A spraying drone's folding arms have hinge halves that end in slit sockets, each round a 35 mm tube. This part squeezes a socket shut on its tube.

- Socket: 40 mm outside, 35.1 mm bore, with one slit 2.4 mm wide and 22 mm long from its mouth, on the underside.
- Room along the socket: a plain 40 mm land, 10 mm long, from the mouth inward.
- At some places a locking sleeve with a 40.4 mm lip bore slides back along the socket, and must be stopped by this part.
- It must take up the 0.1 mm of play between bore and tube. Other screws keep the tube from sliding or turning.
- It is opened and closed with a hand tool when an arm is replaced.
- Outdoors, in spray drift and dust.
- 2,100 a year.

Taking up 0.1 mm of diameter means shortening the circumference by only 0.3 mm, so a one-piece ring with a 1.5 mm slit has travel enough. I mill it in 6061 and anodise it against the drift.

The ring is 40 mm inside, 48 outside and 9 wide, which fits the 10 mm land. Its 4 mm wall stands well above the sleeve's 40.4 mm lip, so the sleeve stops on it. A lug reaches 8 mm beyond the ring and takes one M3 screw: clearance on one side of the slit, thread in the other, so there is no loose nut. The thread is about 5 mm long.

At 1 N m the screw pulls about 1 / (0.2 × 0.003) = 1.7 kN. The ring's smallest section, at a band sunk 0.5 mm between two rims, is 33.5 mm², so the straight pull alone is about 50 MPa against a yield near 275. Fillets of 2.5 mm lead the lug into the ring.

But the screw sits 6.4 mm outside the middle of the wall, so the ring also bends beside the lug, and this sets the wall. Even with the lug's inner edge propped on the socket by the slit, the pull there slants, grows to about 2.4 kN and runs some 1.25 mm off the wall's middle. That is 2400 × 1.25 / 24 + 2400 / 36, or about 190 MPa, which the ring bears. A 2 mm wall would bring the screw 2 mm further in, but the same sum would be 2300 × 0.85 / 6 + 2300 / 18, or about 450 MPa: that ring would yield at 1 N m.

The part in CadQuery (millimetres):

```python
"""Hinge collar."""

import math
import cadquery as cq

CLEAR = {3: 3.4, 4: 4.5, 5: 5.5}
SOCKET_D = 40
COLLAR_D, COLLAR_W, COLLAR_SLIT, LUG_HALF, LUG_SCREW, LUG_END, LUG_BLEND = 48, 9, 1.5, 6, 4.4, 8, 2.5  # the lug's sizes count from the ring
COLLAR_BAND, COLLAR_BAND_DEPTH, COLLAR_BAND_RUN_OUT, COLLAR_BAND_END = 5, 0.5, 10, 34  # the sunken band between its two rims ends so many degrees short of a lug


def slit_ring(bore, outside, width):
    """A clamp ring about z with its screw lug toward -y."""
    r = outside / 2
    lug = (
        cq.Workplane("XY")
        .center(0, -(r + LUG_END) / 2)
        .rect(2 * LUG_HALF, r + LUG_END)
        .extrude(width)
        .edges("|Z").edges("<Y")
        .fillet(1)
    )
    root_y = -math.sqrt(r**2 - LUG_HALF**2)
    clamp = (
        cq.Workplane("XY")
        .circle(r)
        .extrude(width)
        .union(lug)
        .edges("|Z")
        .edges(cq.selectors.BoxSelector((-r, root_y - 0.1, 0), (r, root_y + 0.1, width)))
        .fillet(LUG_BLEND)
    )
    clamp = clamp.cut(cq.Workplane("XY").circle(bore / 2).extrude(width))
    clamp = clamp.cut(cq.Workplane("XY").center(0, -outside / 2).rect(COLLAR_SLIT, outside).extrude(width))

    screw = cq.Workplane("YZ", origin=(0, -r - LUG_SCREW, width / 2))
    clamp = clamp.cut(screw.circle(CLEAR[3] / 2).extrude(LUG_HALF))
    return clamp.cut(screw.circle(3 / 2).extrude(-LUG_HALF))


COLLAR_BAND_R = COLLAR_D / 2 - COLLAR_BAND_DEPTH + COLLAR_BAND_RUN_OUT
PLAIN_BANDS = [(COLLAR_BAND_END - 90, 270 - COLLAR_BAND_END)]


def polar(r, angle):
    return r * math.cos(math.radians(angle)), r * math.sin(math.radians(angle))


def sink_bands(collar, bands):
    """Cut the bands from the collar."""
    inner, outer = COLLAR_BAND_R - COLLAR_BAND_RUN_OUT, COLLAR_BAND_R + COLLAR_BAND_RUN_OUT
    for start, end in bands:
        middle = (start + end) / 2
        band = (
            cq.Workplane("XY", origin=(0, 0, (COLLAR_W - COLLAR_BAND) / 2))
            .moveTo(*polar(inner, start))
            .threePointArc(polar(inner, middle), polar(inner, end))
            .tangentArcPoint(polar(outer, end), relative=False)
            .threePointArc(polar(outer, middle), polar(outer, start))
            .tangentArcPoint(polar(inner, start), relative=False)
            .close()
            .extrude(COLLAR_BAND)
        )
        collar = collar.cut(band)
    return collar


def make_hinge_collar():
    return sink_bands(slit_ring(SOCKET_D, COLLAR_D, COLLAR_W), PLAIN_BANDS)


result = make_hinge_collar()
```
